The clear lid of a bench heater turns on this foot, which two block magnets of 8 × 12 × 3 mm hold to a painted steel deck with about 25 N together, so that lid and foot pull off for cleaning. From the deck under the hinge pin (2.5 mm, 9 mm up), the lid's lugs are 7 mm wide at x ±26.5 and reach 3 mm behind the pin, its wall is 4 mm in front, and a 0.5 mm step in the deck lies 33 mm behind. At 100° the lugs' corners must land 5 mm up and 5.4 mm behind the pin; someone may then push the lid back 161 mm above the deck, and that must free the magnets and break nothing. Yearly need: 3,000.

What happens when the open lid is pushed too far sets the shape. A tail 3 mm thick and 60 mm wide runs back to within 0.1 mm of the step, 28 mm behind the magnets. A push then lifts the foot at 25 × 28 / 161 = 4.3 N. With 25 N on 20 mm of tail, its root carries 500 N mm over 60 × 3² / 6 = 90 mm³, or 6 MPa. Just in front, where the body is hollowed, it is about 8 MPa, still little for polycarbonate. The tail's end also squares the foot against the step.

The body is 5 mm high, so its top is the lid's stop. The magnets sit 34 mm apart in pockets that open downwards, to lie right on the deck. Other hollows keep the moulding's walls even.

Two knuckles, each about 14 mm wide, fit between the lugs with about 0.4 mm a side, and the body below them with 0.25 mm. They stand 18 mm apart, which shortens the cored bores. These start at 2.8 mm and widen outwards for draft, and the pin turns freely.

The model, in OpenSCAD:

```openscad
// Hinge foot.

$fn = 96;

SHELL_REAR = 287;
DRAFT = 0.6;
LID_Y = 174;
HINGE_W = 60;
HINGE_Y = 80;
HINGE_Z = 9;
PIN_BORE = 2.8;
LUG_W = 7;
LUG_BACK = 3;
KNUCKLE_R = 3;
KNUCKLE_GAP = 18;
HINGE_PLAY = 0.25;
FOOT_BACK = 12.5;  // the lugs' heels land on the foot
FOOT_H = 5;
TAIL = SHELL_REAR - LID_Y - HINGE_Y - 0.1;  // bears the open lid, and squares the foot against the step in the deck
TAIL_H = 3;
MAGNET = [8, 12, 3];
MAGNETS = [for (x = [-17, 17]) [x, 4.5]];

between = HINGE_W - 2 * (LUG_W + HINGE_PLAY);
knuckle = (between - KNUCKLE_GAP) / 2;
eps = 0.01;

function grown(size, by) = [size[0] + 2 * by, size[1] + 2 * by];

// A block on z = 0, centred in x and y, whose walls lean in by the taper.
module tapered(size, h, taper) {
    top = grown(size, -h * tan(taper));
    linear_extrude(h, scale = [top[0] / size[0], top[1] / size[1]])
        square(size, center = true);
}

// A pocket that opens through the underside.
module pocket(size, h) {
    translate([0, 0, -eps])
        linear_extrude(h + eps)
            square(size, center = true);
}

// The magnets' pockets and the hollows that keep the walls even.
module hinge_foot_cores() {
    for (p = MAGNETS)
        translate(p) pocket(grown(MAGNET, 0.1), MAGNET[2]);
    translate([0, MAGNETS[0][1]])
        pocket([22, MAGNET[1]], MAGNET[2]);
    for (side = [-1, 1])
        translate([side * (HINGE_W - 9) / 2, FOOT_BACK - 4])
            pocket([5, 4], MAGNET[2]);
    for (p = MAGNETS)
        translate([p[0], 0.25, MAGNET[2] - eps])
            tapered([MAGNET[0] - 1, 2.5], 3 + eps, 2);
}

module hinge_bore(side) {
    translate([side * (KNUCKLE_GAP / 2 - 0.5), 0, HINGE_Z])
        rotate([0, side * 90, 0])
            cylinder(h = HINGE_W, r1 = PIN_BORE / 2, r2 = PIN_BORE / 2 + HINGE_W * tan(DRAFT));
}

// Room for a lug beside the knuckles, widening upwards with the foot's taper.
module lug_notch() {
    h = FOOT_H + 2 * eps;
    hull()
        for (x = [between / 2, HINGE_W / 2 + 1], y = [-KNUCKLE_R - 1.2, LUG_BACK + 1.2])
            translate([x, y, -eps])
                cylinder(h = h, r1 = 0, r2 = h * tan(1));
}

module foot_block() {
    depth = FOOT_BACK + KNUCKLE_R + 0.2;
    difference() {
        translate([0, FOOT_BACK - depth / 2])
            tapered([HINGE_W, depth], FOOT_H, 1);
        lug_notch();
        mirror([1, 0, 0]) lug_notch();
    }
}

module tail_plate() {
    depth = TAIL - FOOT_BACK + 2;
    translate([0, TAIL - depth / 2])
        tapered([HINGE_W, depth], TAIL_H, 1);
}

module knuckle_block() {
    h = HINGE_Z + KNUCKLE_R - FOOT_H;
    r = KNUCKLE_R - 0.3;
    below = KNUCKLE_R;  // keeps the profile's lower roundings under the block
    half = KNUCKLE_R + 0.1;
    foot_half = half + below * tan(1);
    top_half = half - h * tan(1);
    intersection() {
        tapered([knuckle, 4 * KNUCKLE_R], h + eps, 1);
        rotate([90, 0, 90])
            linear_extrude(knuckle + 2, center = true)
                offset(r = r) offset(delta = -r)
                    polygon([
                        [-foot_half, -below], [foot_half, -below],
                        [top_half, h], [-top_half, h]
                    ]);
    }
}

// About the deck under the pin.
module hinge_foot() {
    difference() {
        union() {
            foot_block();
            tail_plate();
            for (side = [-1, 1])
                translate([side * (between - knuckle - 0.2) / 2, 0, FOOT_H])
                    knuckle_block();
        }
        hinge_foot_cores();
        for (side = [-1, 1])
            hinge_bore(side);
    }
}

hinge_foot();
```
